The housing frames a round mirror, worn on the shoulder strap of a baby carrier within the child's reach, and closes the cord reel behind it. Heights are from its joint with the reel case, whose rim is 40 mm outside and 37 mm inside. The mirror is 50 mm across and 1.5 mm thick, convex, with a hollow back of 300 mm radius; it sits on a foam ring, 42 to 49 mm across and 0.5 mm thick, and must not touch a table when laid face down. The spool's top face, 8 mm across, turns 1.3 mm below the joint and must be kept from rising. A fixed post, 4.8 mm at its tip, ends 0.2 mm above the joint and needs support against 35 N sideways. A cord eyelet must be shut in: the top of its neck is 4.0 mm below the joint, in a notch 3.1 mm wide through the 1.5 mm case wall, centred 19.75 mm out. Keep within 60 mm across and 7 mm above the joint. The product is black, and 50,000 are sold a year.

One moulding can be both frame and reel cover. I choose black ABS, which welds to a case of the same plastic, and paint it black, with a paint that is safe in a child's mouth. The back is masked inside the case's outline, as paint on the joint would spoil the weld. That leaves the tongue bare, and it shows in the notch, so the plastic itself must be black.

The tray is 55 mm across and 5 mm high. Its 2.3 mm rim is fully round, and the mould parts at its widest line. The rim tops the mirror's edge by 1.4 mm and its crown by about 0.35 mm. The seat slopes by about 4 degrees, as the mirror's back does there, so the foam is pressed evenly.

The floor is dished 1.1 mm into the case. That gives a 36.7 mm spigot to centre the parts, leaves the spool 0.2 mm of play and keeps the floor from becoming a thick slab. A 5 mm socket in the middle backs the post's tip. A tongue 3 mm wide reaches 3.95 mm down the notch, to just above the eyelet.

A 1.2 mm vent lets out the air behind the mirror. The short spigot and the socket have no draft, which I accept.

CAD program (FreeCAD, mm):

```python
"""Housing. A tray with a round rim. Its dished floor is the reel's cover, with a socket for the post and a tongue that shuts the eyelet in."""

import math

import FreeCAD as App
import Part
from FreeCAD import Vector

DRAFT, INNER_ROUND, LEAD_IN = 1, 0.3, 0.3  # of the mouldings
HOUSING_D, HOUSING_H = 55, 5
RIM_W, BACK_ROUND = 2.3, 2
HOUSING_WALL = 1.6
DISH_DEPTH, SOCKET_DEPTH, SOCKET_D = 1.1, 1.4, 5  # the dished floor locates the case, and its socket backs the post against a tug
SEAT_PLAY = 0.15  # a side
VENT_D, VENT_R = 1.2, 10  # lets the air behind the mirror out through the reel
MIRROR_D = 50  # a stock size
MIRROR_CURVE = 300
TAPE_OD = 49
TAPE_ID = 42
CASE_D = 40
CASE_H = 10.9
CASE_WALL = 1.5
BAY_X = 19
PORT_Z = 5.4
EYELET_D = 3
NOTCH_PLAY = 0.1


def seat(r):
    """Height of the mirror's seat in the housing, which slopes as the mirror's back does."""
    return HOUSING_WALL + (MIRROR_D / 2 - r) * (TAPE_OD + TAPE_ID) / 4 / MIRROR_CURVE


def vent():
    return Part.makeCylinder(VENT_D / 2, HOUSING_WALL, Vector(-VENT_R, 0, -DISH_DEPTH))


def drafted_disc(r, bottom, top, rounding):
    """Disc of radius r at its top, which narrows downwards to a rounded bottom edge."""
    height = top - bottom
    disc = Part.makeCone(r - height * math.tan(math.radians(DRAFT)), r, height, Vector(0, 0, bottom))
    edge = min(disc.Edges, key=lambda e: e.CenterOfMass.z)
    return disc.makeFillet(rounding, [edge])


def ring(points):
    """Solid of revolution about Z from a profile of (radius, height) points."""
    corners = [Vector(r, 0, z) for r, z in points]
    profile = Part.Face(Part.makePolygon(corners + corners[:1]))
    return profile.revolve(Vector(0, 0, 0), Vector(0, 0, 1), 360)


outer, rim_z = HOUSING_D / 2, HOUSING_H - RIM_W / 2
dish, socket, seat_in = CASE_D / 2 - CASE_WALL - SEAT_PLAY, SOCKET_D / 2, TAPE_ID / 2 - 0.5

tray = drafted_disc(outer, 0, rim_z, BACK_ROUND).cut(
    drafted_disc(outer - RIM_W, HOUSING_WALL, rim_z, INNER_ROUND)
)

rim_start, rim_end = Vector(outer - RIM_W, 0, rim_z), Vector(outer, 0, rim_z)
rim_profile = Part.Wire(
    [
        Part.Arc(rim_start, Vector(outer - RIM_W / 2, 0, HOUSING_H), rim_end).toShape(),
        Part.LineSegment(rim_end, rim_start).toShape(),
    ]
)
rim = Part.Face(rim_profile).revolve(Vector(0, 0, 0), Vector(0, 0, 1), 360)

mirror_seat = ring([(seat_in - 1, HOUSING_WALL), (MIRROR_D / 2, HOUSING_WALL), (seat_in, seat(seat_in))])

dished_floor = ring(
    [
        (socket, 0),
        (dish, 0),
        (dish, LEAD_IN - DISH_DEPTH),
        (dish - LEAD_IN, -DISH_DEPTH),
        (socket + LEAD_IN, -DISH_DEPTH),
        (socket, LEAD_IN - DISH_DEPTH),
    ]
)

hollow_in, hollow_out = socket + HOUSING_WALL / 2, dish - HOUSING_WALL / 2
hollow = ring(
    [
        (hollow_in, HOUSING_WALL),
        (hollow_in + DISH_DEPTH, HOUSING_WALL - DISH_DEPTH),
        (hollow_out - DISH_DEPTH, HOUSING_WALL - DISH_DEPTH),
        (hollow_out, HOUSING_WALL),
    ]
)
hollow_edges = [
    e
    for e in hollow.Edges
    if isinstance(e.Curve, Part.Circle) and abs(e.Curve.Center.z - (HOUSING_WALL - DISH_DEPTH)) < 1e-6
]
hollow = hollow.makeFillet(HOUSING_WALL, hollow_edges)
socket_end = Part.makeCylinder(socket, SOCKET_DEPTH - DISH_DEPTH)

tongue_h = CASE_H - PORT_Z - (EYELET_D + NOTCH_PLAY) / 2
inset = tongue_h * math.tan(math.radians(DRAFT))
tongue = Part.makeWedge(
    BAY_X,
    0,
    -EYELET_D / 2,
    -EYELET_D / 2 + inset,
    BAY_X + inset,
    BAY_X + CASE_WALL,
    tongue_h,
    EYELET_D / 2,
    EYELET_D / 2 - inset,
    BAY_X + CASE_WALL - inset,
)
tongue.rotate(Vector(0, 0, 0), Vector(1, 0, 0), -90)  # points down

result = (
    tray.fuse(rim)
    .fuse(mirror_seat)
    .fuse(dished_floor)
    .cut(hollow)
    .cut(socket_end)
    .fuse(tongue)
    .cut(vent())
)
Part.show(result)
```
